Design the piece that shuts the rear of a planetary gearbox and carries the motor's mounting. Its datum is the joint with the steel housing, which is 115 mm square with corners notched for M8 bolts on a 130 mm circle; it offers a Ø100 bore 6.2 mm deep and, on a 116 mm circle, a Ø4 dowel at 22.5° and eight M5 threads, at 30° and 60° in each quarter. Rearward from there, a tapered bearing's Ø68 cup backs up at 16.5 mm and brings 7.5 kN sideways and up to 7 kN of thrust; a 68 x 9 ball bearing starts at 20.5 mm and must be held both ways, with a 72 x 7 lip seal behind it. The motor's adapter centres on Ø102 from 34.5 to 42.5 mm and brings four M6 screws on an 83 mm circle, at every 90° from 0°, a Ø4 dowel at 45° on a 94 mm circle, and 69 N·m. A Ø84 cage turns up to 2.5 mm ahead of the joint. Casings reach 90 °C, low mass matters, and 2,000 are made yearly.

Low mass points to aluminium 6061-T6, turned from bar and then milled for outline and holes. The spigot is cut together with the tapered cup's seat, and the neck with the ball bearing's, so each bearing runs true to its own register.

Aluminium opens away from a steel cup: over 70 K a Ø68 seat gains about 0.057 mm. The seat is therefore 0.06 mm tight, which at nominal size only just holds at 90 °C, and the cup goes into a warmed cover. The spigot behaves the other way and tightens in the steel housing as it warms.

A Ø61 shoulder, 4 mm long, separates the two bearings and touches only their outer rings. A circlip groove holds the ball bearing from behind. An O-ring groove in the spigot seals the joint.

Thrust of 7 kN is under 0.9 kN for each M5 screw. The corner notches carry on the housing's, so a key still reaches the M8 bolts.

The model, in CadQuery:

```python
"""Rear cover. Shuts the gear room, and holds the rear cup, the input bearing and its seal; z = 0 is the seam.

The stations count from the tip of the output shaft, 132.5 ahead of the seam."""

import cadquery as cq
from math import cos, radians, sin, tan

SEAM = 132.5
NECK_START = 147
ADAPTER_FACE = 167
FRAME = 115
BODY_D = 130
NOTCH_WALL, NOTCH_R = 37.5, 8.5  # room for the mounting bolts' heads
NECK_D, NECK_PLAY = 102, 0.012  # a close pilot, which centres the adapter within 0.02
EDGE, LEAD, ENTRY = 0.3, 0.5, 1  # broken edge, lead-in, long lead-in
SEAM_EDGE = 0.2  # both edges of the seam are broken
ROOT_R, FINE_R = 0.4, 0.2  # inside corners keep the turning tool's nose
CUP_TIGHT = 0.06  # the rear cup is pressed into the warmed cover, and at nominal size just stays tight in the aluminium at 90 C
GLAND_W = 2
GLAND_H = 1.2
TAP_DRILL = {4: 3.3, 5: 4.2, 6: 5, 8: 6.8, 12: 10.2}
CLEARANCE = {4: 4.5, 5: 5.5, 6: 6.6, 8: 9}
COUNTERBORE = {4: 8, 5: 10, 6: 11, 8: 14}
DRILL_POINT = 140
FRONT_BEARING = (70, 100, 20)
REAR_BEARING = (40, 68, 19)
INPUT_BEARING = (40, 68, 9)
INPUT_SEAL = (35, 72, 7)  # DIN 3760
SEAL_SEAT_L = 7.2
BORE_CLIP = (71, 2.65, 2.5, -6.1, -7.8)  # DIN 472 68
DOWEL_D, DOWEL_L, DOWEL_HOLE = 4, 10, 4.1  # ISO 2338; the spigot centres, the dowel only clocks
DOWEL_REAM_L, DOWEL_DRILL, DOWEL_DRILL_L = DOWEL_L / 2, 3.8, 7
CAGE_D = 84
REAR_SEAT = 130  # the cage ends here, and the tapered bearing's cone sits against it
CARRIER_END = REAR_SEAT + REAR_BEARING[2]
HOUSING_BORE = FRONT_BEARING[1]  # the housing's bore, which takes the cover's spigot
GLAND_D = HOUSING_BORE - 2 * GLAND_H
COVER_SCREW = (5, 16)
COVER_GRIP = 8.5
COVER_SCREWS = [(58, quarter + angle) for quarter in range(0, 360, 90) for angle in (30, 60)]  # radius, angle
COVER_DOWEL = (58, 22.5)
SPIGOT_D, SPIGOT_L, GLAND_AT = HOUSING_BORE, 6, 2.5  # line to line: the screws draw it in, and it tightens as it warms
SPIGOT_START, GLAND_START = SEAM - SPIGOT_L, SEAM - GLAND_AT - GLAND_W
COVER_ROOM_D, COVER_FLOOR = CAGE_D + 4, REAR_SEAT + 2  # clear of the carrier's cage
CUP_SEAT = REAR_BEARING[1] - CUP_TIGHT
COVER_SHOULDER_D, COVER_SHOULDER_L = 61, 4  # between the rear cup and the input bearing; it touches their outer rings only
INPUT_SEAT = CARRIER_END + COVER_SHOULDER_L
INPUT_SEAT_END = INPUT_SEAT + INPUT_BEARING[2]
NECK_END = ADAPTER_FACE + 8  # the neck is the adapter's spigot
ADAPTER_SCREW = (6, 16)
ADAPTER_THREAD_L = 12
ADAPTER_DRILL_L = 16
ADAPTER_SCREWS = [(41.5, angle) for angle in range(0, 360, 90)]
ADAPTER_DOWEL = (47, 45)
BREAK, LEAD_IN, LONG_LEAD_IN = ("C", EDGE), ("C", LEAD), ("C", ENTRY)
ROOT = ("R", ROOT_R)
FINE_ROOT = ("R", FINE_R)


def groove(d, floor_d, start, width):
    return [(d, start), (floor_d, start), (floor_d, start + width), (d, start + width)]


def drill_point(d):
    return d / 2 / tan(radians(DRILL_POINT / 2))


COVER_OUTSIDE = [
    (SPIGOT_D, SPIGOT_START, LEAD_IN), *groove(SPIGOT_D, GLAND_D, GLAND_START, GLAND_W), (SPIGOT_D, SEAM, ROOT),
    (BODY_D, SEAM), (BODY_D, NECK_START), (NECK_D - NECK_PLAY, NECK_START, ROOT), (NECK_D - NECK_PLAY, NECK_END, LEAD_IN)]
INPUT_SEAL_SEAT = NECK_END - SEAL_SEAT_L
COVER_INSIDE = [
    (COVER_ROOM_D, SPIGOT_START, BREAK), (COVER_ROOM_D, COVER_FLOOR, ROOT), (CUP_SEAT, COVER_FLOOR, LONG_LEAD_IN), (CUP_SEAT, CARRIER_END, ROOT),
    (COVER_SHOULDER_D, CARRIER_END, BREAK), (COVER_SHOULDER_D, INPUT_SEAT), (INPUT_BEARING[1], INPUT_SEAT, FINE_ROOT),
    *groove(INPUT_BEARING[1], BORE_CLIP[0], INPUT_SEAT_END, BORE_CLIP[1]), (INPUT_BEARING[1], INPUT_SEAL_SEAT, LEAD_IN),
    (INPUT_SEAL[1], INPUT_SEAL_SEAT, ROOT), (INPUT_SEAL[1], NECK_END, LEAD_IN)]


def polar(radius, angle):
    return radius * cos(radians(angle)), radius * sin(radians(angle))


def half_section(outside, inside, origin=0):
    """The sketch to revolve about Z, with the station `origin` at z = 0."""
    rows = outside + inside[::-1]
    points = [(d / 2, z - origin) for d, z, *_ in rows]
    section = cq.Sketch().polygon([*points, points[0]])
    for d, z, (kind, size) in (row for row in rows if len(row) == 3):
        corner = section.reset().vertices(cq.selectors.NearestToPointSelector((d / 2, z - origin, 0)))
        section = corner.chamfer(size) if kind == "C" else corner.fillet(size)
    return section.reset()


def corner_notches(height):
    side = FRAME - 2 * NOTCH_WALL
    return (
        cq.Workplane("XY")
        .rarray(FRAME, FRAME, 2, 2)
        .rect(side, side)
        .extrude(height)
        .edges("|Z")
        .fillet(NOTCH_R)
    )


def seam_edges(piece):
    seam = piece.faces("|Z").faces(cq.selectors.NearestToPointSelector((0, 0, 0))).val()
    return piece.newObject(seam.outerWire().Edges())


def blind_hole(d, depth, drill_d=None, drill_l=None):
    """Down from z = 0: a chamfered mouth, d to that depth, then the pilot drill with its point."""
    pilot = [(drill_d / 2, -depth), (drill_d / 2, -drill_l)] if drill_d else []
    points = [(0, 0), (d / 2 + EDGE, 0), (d / 2, -EDGE), (d / 2, -depth), *pilot]
    return (
        cq.Workplane("XZ")
        .polyline([*points, (0, points[-1][1] - drill_point(drill_d or d))])
        .close()
        .revolve(360, (0, 0, 0), (0, 1, 0))
    )


def tapped_hole(d, depth, drill_l):
    return blind_hole(d, depth, TAP_DRILL[d], drill_l)


def dowel_seat():
    return blind_hole(DOWEL_D, DOWEL_REAM_L, DOWEL_DRILL, DOWEL_DRILL_L)


step, top = NECK_START - SEAM, NECK_END - SEAM
adapter_hole, dowel_hole = tapped_hole(ADAPTER_SCREW[0], ADAPTER_THREAD_L, ADAPTER_DRILL_L), dowel_seat()
clocking_hole = blind_hole(DOWEL_HOLE, DOWEL_L / 2 + LEAD).rotate((0, 0, 0), (1, 0, 0), 180)

cover = (
    cq.Workplane("XZ")
    .placeSketch(half_section(COVER_OUTSIDE, COVER_INSIDE, SEAM))
    .revolve(360, (0, 0, 0), (0, 1, 0))
    .intersect(cq.Workplane("XY").box(FRAME, FRAME, 2 * top))
    .cut(corner_notches(step))
)
cover = seam_edges(cover).chamfer(SEAM_EDGE)
cover = (
    cover.copyWorkplane(cq.Workplane("XY", origin=(0, 0, step)))
    .pushPoints([polar(*place) for place in COVER_SCREWS])
    .cboreHole(CLEARANCE[COVER_SCREW[0]], COUNTERBORE[COVER_SCREW[0]], step - COVER_GRIP)
)
cover = cover.cut(clocking_hole.translate((*polar(*COVER_DOWEL), 0)))
for place in ADAPTER_SCREWS:
    cover = cover.cut(adapter_hole.translate((*polar(*place), top)))
cover = cover.cut(dowel_hole.translate((*polar(*ADAPTER_DOWEL), top)))

result = cover
```
